Design the stiffener between a steel column and its foot plate. The column carries a lifting arm that turns all the way round, so a moment of 3.5 kN m can come from any side.

Datum is the column's axis at the top face of the foot plate. The column is a pipe, 165 outside with a 5 wall, and 1,332 long. The foot is 20 thick and 520 square, with its corners cut off; along the diagonals it reaches 332 from the axis. The stiffeners stand on those diagonals, one to each. Foot bolts sit at (±115, ±215) and (±215, ±115) under 30 mm washers, and a socket must get at them. The pipe is already welded to the foot all round when the stiffeners go on.

Four per machine, 240 a year, indoors.

The pipe alone is strong enough: 3.5 kN m over its 97,600 mm³ section modulus is 36 MPa. The rib's task is to carry that moment out over the foot plate instead of leaving it at the pipe's edge.

It reaches 270 from the axis, well inside the foot's corner. If two opposite ribs took everything, each toe would press or pull with 3.5 / 0.54 = 6.5 kN. Against the pipe it is 740 high, tapering to 8 wide at the top, so the pipe's stiffness does not change at one level. The toe is 15 high, which gives the weld an end to run round.

The inner corner is cut off by 12, so the rib clears the weld between pipe and foot. It is 10 thick, and leaves about 50 to the nearest washer for the socket.

It is a flat piece of S235, laser-cut, welded on two edges and painted.

The model, in CadQuery:

```python
"""Column rib, drawn lying flat: x runs out from the column's axis, y up from the foot plate's top face, and z through the thickness, from one face."""

import cadquery as cq

PIPE_D = 165
RIB_T, RIB_REACH, RIB_H = 10, 270, 740

root, snipe = PIPE_D / 2, 12
rib = (
    cq.Workplane("XY")
    .polyline([(root + snipe, 0), (RIB_REACH, 0), (RIB_REACH, 15), (root + 8, RIB_H), (root, RIB_H), (root, snipe)])
    .close()
    .extrude(RIB_T)
)

result = rib
```
